Please design the float that shuts a pipette pump's air line when liquid rises into it. It lives loose in an upright round cage: bore 7.7 mm at the floor, widening to 8.0 mm near the top, with a 2 mm air hole in the middle of the floor. Above it is a 45° conical seat, 5.4 mm across at its lower edge, 6.5 mm above the floor, and 2.4 mm at its upper edge, 8.0 mm above the floor.

Normally air passes both ways at up to 6.5 ml/s, and the float must stay down and leave it room. When water comes through the floor it must rise 1.5 mm and close. It must not jam or tip. It is rinsed, then steamed at 121 °C for 20 minutes. Number needed: 20,000 a year.

PP is lighter than water, but only by a tenth, which is little lift for so small a piece. I therefore mould it as a thimble, open below. Its hollow traps about 45 mm³ of air when water rises.

The body is 5.8 mm across and ends in a 45° cone that meets the seat over its whole width after 1.5 mm of lift. Four fins, 7.3 mm across, guide it in the bore with about 0.2 mm to spare at the floor, so it can't tip far. They also serve as feet: the thimble's edge stands 1.2 mm above the floor, and the air hole is never covered.

Between fins and wall some 17 mm² stay open. At 6.5 ml/s the air moves at only about 0.4 m/s there, which should leave the float lying; that is to be tested. The fins end below the seat, so only the cone touches it.

The model, in FreeCAD:

```python
"""Float."""

import math
import FreeCAD as App
import Part
from FreeCAD import Vector

DRAFT = 0.75
FLOAT_R = 2.9
FLOAT_H = 6.5


def turned(*points):
    """A round body about z from (radius, height) points."""
    profile = Part.makePolygon([Vector(r, 0, z) for r, z in points + points[:1]])
    return Part.Face(profile).revolve(Vector(0, 0, 0), Vector(0, 0, 1), 360)


def drafted(length, width, height, angle=DRAFT):
    """A centred rectangle extruded up from z = 0, narrowing by the angle of draft."""
    x, y = length / 2, width / 2
    inset = height * math.tan(math.radians(angle))
    # a wedge narrows along y, so it is stood up along z
    wedge = Part.makeWedge(-x, 0, -y, -y + inset, -x + inset,
                           x, height, y, y - inset, x - inset)
    return wedge.rotated(Vector(0, 0, 0), Vector(1, 0, 0), 90)


shoulder = FLOAT_H - FLOAT_R + 1.2
body = turned(
    (FLOAT_R - 0.9, 1.2),
    (FLOAT_R, 1.2),
    (FLOAT_R - 0.1, shoulder + 0.1),
    (0.9, FLOAT_H + 0.3),
    (0, FLOAT_H + 0.3),
    (0, FLOAT_H - 1),
    (0.8, FLOAT_H - 1),
    (FLOAT_R - 1, shoulder - 0.3),
)
fin = drafted(1.5, 1, shoulder - 0.5).translated(Vector(FLOAT_R, 0, 0))
fins = [fin.rotated(Vector(0, 0, 0), Vector(0, 0, 1), 90 * i) for i in range(4)]

result = body.multiFuse(fins).removeSplitter()
Part.show(result)
```
